- Job: drive the output gear of a servo, as the most heavily loaded pinion in the train.
- Output gear: 32 teeth, module 0.5, 20 degrees, shifted in by 0.5 module, hardened steel, 11 mm away; ratio 32 to 12.
- Heights from the rotating steel face that this part stands on: its own driven wheel 0.35 to 3.39 mm, output gear 3.70 to 8.20 mm, a brass stop at 8.30 mm.
- The driven wheel is hardened steel, 3.04 mm thick, and must be carried and turned with.
- It runs on a fixed, hardened 2.5 mm pin with 0.05 mm of end play below.
- Tooth force 425 N at stall, 100 N in steady use; about 600 N on the pin at stall; up to 170 rpm at 7.4 V.
- Greased. Make 200,000 a year.

Contact decides the material. With 425 N on a 4.5 mm face the flanks see about 2,200 MPa at stall and 1,070 MPa in steady use. Case-hardened steel lasts at the second figure and bears the first only now and then.

Twelve teeth, shifted out by half a module, leave a rim of 1.36 mm over the bore, 1.2 times the tooth depth, so the roots do not crack through to the pin. The part is 8.15 mm long, and its long bore brings the pin pressure down to about 30 MPa.

Turned from bar and hobbed through, the teeth are cut down from 7.5 to 6.6 mm at the lower end. The wheel is pressed over these stubs and drives on their flanks. Below them a plain 3.8 mm collar takes the thrust. The bore is lapped to 2.53 mm, with a countersink to find the pin.

CAD program (CadQuery, mm):

```python
"""Third pinion, drawn upward from the underside of its thrust collar, which lies 0.05 above the face that the brief counts from.
The levels named _Z count from a seam of the servo's case, 0.45 above that face."""

import math
import cadquery as cq

LEAD_IN = 0.3
STAGES = {1: (0.3, 10, 25, 1.21), 2: (0.3, 13, 53, 1.21), 3: (0.3, 15, 51, 1.21), 4: (0.3, 14, 52, 3.04), 5: (0.5, 12, 32, 4.5)}
SHIFT = 0.5
PRESSURE_ANGLE = 20
WHEEL_Z = {1: -4.9, 2: -3.3, 3: -1.7, 4: -0.1, 5: 3.25}  # underside of each stage's wheel
THRUST_H, THRUST_WALL, THRUST_BREAK = 0.3, 0.65, 0.05  # a plain collar under each cluster is its thrust face
END_PLAY = 0.05
PAD_Z = {n: z - THRUST_H - END_PLAY for n, z in WHEEL_Z.items()}  # the face that each cluster stands on
PINION_TOP_Z = {1: -3.6, 2: PAD_Z[3], 3: PAD_Z[4], 4: 3.05, 5: WHEEL_Z[5] + STAGES[5][3]}
STUB_D = {2: 4.2, 3: 4.7, 4: 4.5, 5: 6.6}  # the pinions' teeth are turned down to this where the wheel sits
TOOTH_BREAK = 0.15
CENTRE_PIN_D = 2.5
SIDE_PIN_D = 2
PIN_UNDER = {2: SIDE_PIN_D, 3: CENTRE_PIN_D, 4: SIDE_PIN_D, 5: CENTRE_PIN_D}  # the pin that each stage's pinion runs on
RUN_PLAY = 0.03


def tip_radius(stage, wheel):
    m, pinion_teeth, wheel_teeth, _ = STAGES[stage]
    return m * (wheel_teeth / 2 + 1 - SHIFT if wheel else pinion_teeth / 2 + 1 + SHIFT)


def tooth_gaps(module, teeth, shift, thinning, length, shallower=0):
    """The gaps between involute teeth, with a tooth on +x."""
    pitch_r, alpha = module * teeth / 2, math.radians(PRESSURE_ANGLE)
    base_r, root_r = pitch_r * math.cos(alpha), pitch_r + module * (shift - 1.25) + shallower
    start_r, end_r = max(base_r, root_r), pitch_r + module * (shift + 1.05)
    thickness = module * (math.pi / 2 + 2 * shift * math.tan(alpha)) - thinning

    def flank(r):
        roll = math.acos(min(base_r / r, 1))
        half = math.pi / teeth - thickness / (2 * pitch_r) - (math.tan(alpha) - alpha) + (math.tan(roll) - roll)
        return r * math.cos(half), r * math.sin(half)

    side = [flank(start_r + (end_r - start_r) * (k / 5) ** 1.5) for k in range(6)]
    other_side = [(x, -y) for x, y in reversed(side)]
    root_x, root_y = flank(root_r)

    gap = cq.Workplane("XY").moveTo(root_x, root_y)
    if root_r < base_r:
        gap = gap.lineTo(*side[0])
    gap = gap.spline(side[1:], includeCurrent=True).threePointArc((end_r, 0), other_side[0])
    gap = gap.spline(other_side[1:], includeCurrent=True)
    if root_r < base_r:
        gap = gap.lineTo(root_x, -root_y)
    gap = gap.threePointArc((root_r, 0), (root_x, root_y)).close().extrude(length)

    return cq.Workplane("XY").polarArray(0, 180 / teeth, 360, teeth).eachpoint(gap.val())


def pinion_length(stage):
    return PINION_TOP_Z[stage] - WHEEL_Z[stage - 1] + THRUST_H


def stub_length(stage):
    return STAGES[stage - 1][3] + THRUST_H


def pinion_profile(stage):
    """Radius and height of each corner of a pinion's blank, from its thrust collar up to the wheel's shoulder."""
    collar_r, stub_r, c = PIN_UNDER[stage] / 2 + THRUST_WALL, STUB_D[stage] / 2, TOOTH_BREAK
    return [(collar_r - THRUST_BREAK, 0), (collar_r, THRUST_BREAK), (collar_r, THRUST_H), (stub_r - c, THRUST_H), (stub_r, THRUST_H + c),
            (stub_r, stub_length(stage)), (tip_radius(stage, False), stub_length(stage))]


stage = 5

module, teeth, _, _ = STAGES[stage]
length, tip_r, bore_r = pinion_length(stage), tip_radius(stage, False), (PIN_UNDER[stage] + RUN_PLAY) / 2
pinion = (
    cq.Workplane("XZ")
    .polyline([(0, 0), *pinion_profile(stage), (tip_r, length - TOOTH_BREAK), (tip_r - TOOTH_BREAK, length), (0, length)])
    .close()
    .revolve(360, (0, 0, 0), (0, 1, 0))
    .faces("<Z")
    .workplane(origin=(0, 0, 0))
    .cskHole(2 * bore_r, 2 * (bore_r + LEAD_IN), 90)
    .cut(tooth_gaps(module, teeth, SHIFT, 0, length))
)

result = pinion
```
